**Job:** ties the upper and lower yokes of a reactor core together, one strap on the front and one on the back of each limb.

- Datum: the lower clamp bolt's axis. The upper bolt is 165 mm above it. Both are M6 in 8 mm sleeves, under 20 mm washers.
- The upper yoke must be able to move at least 5 mm up or down on the strap during setting, then be held by friction.
- The yoke's top edge is 23 mm above the upper bolt. A bent foot covers the strap's lower end and is flat down to 18 mm below the lower bolt.
- The strap crosses two 2.5 mm magnetic gaps carrying 60 Hz flux and must not bridge them.
- Between limb and coil tube there is 4.95 mm, shared with a packing strip about 3 mm thick. The tube's flat wall is 33 mm wide.
- The 20.4 kg reactor may be lifted by its top yoke.
- 12,000 a year.

Mild steel would carry flux past the gaps, so the strap is austenitic stainless 304, which is practically non-magnetic. Its heating in the stray flux still has to be measured.

It is a flat stamping, 25 x 2 mm and 203 mm long. Two millimetres leaves the packing strip its room, and 25 mm stays on the tube's flat. The lower end stops 15 mm below the bolt, clear of the foot's bend, and the upper end is flush with the yoke.

The lower hole is 8.4 mm and locates the strap. The upper opening is a 10 x 26 mm slot, in which an 8 mm sleeve travels 9 mm each way. A 20 mm washer still bears on both sides of it.

Strength is no issue. If one pair of straps took the whole 200 N weight, each would see 100 N on 15 x 2 mm, or 3.3 MPa. The webs beside the slot are 7.5 mm wide, easy for the punch.

The model, in CadQuery:

```python
"""Strap. The origin is the middle of its lower end, 15 mm below the lower bolt's axis; Y points up."""

import cadquery as cq

STRIP = 46
BOLT_HOLE = 8.4  # in yokes, straps and feet; it takes the bolt's sleeve
LIMB_L = 114
GAP = 2.5  # at both ends of each limb
WINDOW_H = LIMB_L + 2 * GAP
CORE_Z = 1.5  # the feet keep the laminations off the cabinet's plate
WINDOW_Z = CORE_Z + STRIP
TOP_YOKE_Z = WINDOW_Z + WINDOW_H
HEIGHT = TOP_YOKE_Z + STRIP
LOW_BOLT_Z, TOP_BOLT_Z = CORE_Z + STRIP / 2, HEIGHT - STRIP / 2
STRAP_W, STRAP_T = 25, 2
STRAP_L = 203  # whole length, down from the upper yoke's top edge
STRAP_Z = HEIGHT - STRAP_L
SLOT_W, SLOT_L = 10, 26

strap = (
    cq.Workplane("XY")
    .rect(STRAP_W, STRAP_L, centered=(True, False))
    .moveTo(0, LOW_BOLT_Z - STRAP_Z)
    .circle(BOLT_HOLE / 2)
    .moveTo(0, TOP_BOLT_Z - STRAP_Z)
    .slot2D(SLOT_L, SLOT_W, 90)
    .extrude(STRAP_T)
)

result = strap
```
